- Houses the front pivot of a mower's deck lift, one in each side of the chassis.
- Datum: the outer face of the 6 mm steel nose plate that holds it.
- A lever turns 4 mm outside the datum, and a crank 21 mm inside it. Both sit on one 12 mm shoulder screw.
- This lift frame must float 2 mm each way, because welded frames differ in width.
- A bought sintered bush is pressed in from outside: 16 mm outside diameter, 18 mm long, with a flange 20 mm across and 2 mm thick.
- Load: up to 1.7 kN across the axis, with slow part turns.
- Both sides' bores must line up after welding.
- 800 a year.

A 6 mm plate is too short to hold an 18 mm bush, so a turned sleeve is welded through it. S235 welds easily, and the bush takes the wear.

The length follows from the float. The crank runs 21 mm inside the plate's outer face; less 2 mm of play, the boss is 19 mm long. Outside it ends flush, so the bush's 2 mm flange leaves the same 2 mm to the lever.

The outside diameter is 25 mm. That gives the 20 mm flange a full seat and leaves a 4.5 mm wall round the bush. On the pin the load is 1,700 / (12 × 18) = 8 MPa.

Welding pulls the bore out of line, so it is turned rough and reamed to 16 mm through both sides afterwards. Both ends have 0.5 mm lead-ins for the bush.

The model, in FreeCAD:

```python
"""Pivot boss, with its bore as reamed after welding.

z = 0 is the inner end, and +z points out of the chassis: the nose plate's outer face lies at z = 19.
"""

import FreeCAD as App
import Part
from FreeCAD import Vector

LEAD_IN = 0.5
LEVER_SPACER_L = 25
BUSH_D = 16
BUSH_FLANGE = (20, 2)
FLOAT = 2
BOSS_D = 25
BOSS_L = LEVER_SPACER_L - BUSH_FLANGE[1] - 2 * FLOAT

outside = BOSS_D
bore = BUSH_D
length = BOSS_L

boss = Part.makeCylinder(outside / 2, length).cut(Part.makeCylinder(bore / 2, length + 2, Vector(0, 0, -1)))
rims = [e for e in boss.Edges if isinstance(e.Curve, Part.Circle)]

result = boss.makeChamfer(LEAD_IN, rims)
Part.show(result)
```
